Two cameras look forward through smoked windows in the nose of a driverless carrier. Each needs a holder behind its window.

- The window is a 3 mm acrylic pane, 212 × 150 mm. It lies loose against a steel frame with four M4 threads on 194 × 132 mm, and this part must also hold it there.
- The camera is 90 × 25 mm and 25 mm deep, weighs 75 g, and has two M3 threads in its back, 45 mm apart.
- It sits in the middle of the pane, with its lens face no more than 10 mm behind it.
- Its lead leaves upward.
- Light reflected by the holder must not reach the lens.
- Indoor vehicle, with vibration from floor joints. 200 a year.

A hat section does both jobs with one set of screws. Its two feet press the pane against the frame along both short edges, and its crown carries the camera.

The crown's inner face stands 30 mm behind the pane. With a camera 25 mm deep, the lens face ends 5 mm from the acrylic. The hat is 160 mm wide inside, which leaves 35 mm beside each end of the camera. Top and bottom are open, so the lead goes straight up without a hole or grommet.

The holder is laser-cut from 2 mm S235 and bent four times, which needs no special tool. It covers the pane's full 212 × 150 mm. The feet have 4.5 mm holes for the M4 screws, and the crown has two 3.4 mm holes for the camera. Black powder coat keeps reflections down.

CAD program (build123d, mm):

```python
"""Camera carrier. A hat section whose feet clamp the pane."""

from build123d import *

THIN = 2
HEAVY = 15
EYE_W = 212
EYE_H = 150
EYE_SCREWS = GridLocations(194, 132, 2, 2).local_locations
CAMERA_DEPTH, CAMERA_PITCH = 30, 45
DOWN = (Align.CENTER, Align.CENTER, Align.MAX)
CLEAR = {3: 3.4, 4: 4.5, 5: 5.5, 6: 6.6, 8: 9, 10: 11, 12: 13.5}


def beside(path, by):
    """The polyline that runs `by` to the left of path."""
    points = [Vector(p) for p in path]
    normals = [(b - a).normalized().rotate(Axis.Z, 90) for a, b in zip(points, points[1:])]
    pairs = zip([normals[0], *normals], [*normals, normals[-1]])
    return [p + (m + n) * (by / (1 + m.dot(n))) for p, (m, n) in zip(points, pairs)]


def folded(path, thickness, plane=Plane.XY, radius=None):
    """Section of a bent sheet that lies to the left of path; the inside radius is one thickness unless given."""
    near, far, radius = [Vector(p) for p in path], beside(path, thickness), radius or thickness
    with BuildSketch(plane) as section:
        Polygon(*near, *far[::-1], align=None)
        for k in range(1, len(path) - 1):
            turns_left = (near[k] - near[k - 1]).cross(near[k + 1] - near[k]).Z > 0
            for corner, outer in ((near[k], turns_left), (far[k], not turns_left)):
                fillet(section.vertices().sort_by_distance(corner)[0], radius + thickness * outer)
    return section.sketch


def holes(plane, places, d, depth=None):
    """Cuts holes of diameter d into the piece in hand, from plane against its normal; without a depth, through a sheet or plate."""
    with Locations(plane), Locations(*places):
        Cylinder(d / 2, depth or 2 * HEAVY, align=DOWN, mode=Mode.SUBTRACT)


def level(z):
    return Plane.XY.offset(z)


foot, crown = EYE_W / 2, 80
with BuildPart() as part:
    extrude(folded([(-foot, 0), (-crown, 0), (-crown, CAMERA_DEPTH), (crown, CAMERA_DEPTH), (crown, 0), (foot, 0)], THIN, Plane.XZ), EYE_H / 2, both=True)
    holes(level(THIN), EYE_SCREWS, CLEAR[4])
    holes(level(CAMERA_DEPTH + THIN), GridLocations(CAMERA_PITCH, 0, 2, 1).local_locations, CLEAR[3])

result = part.part
```
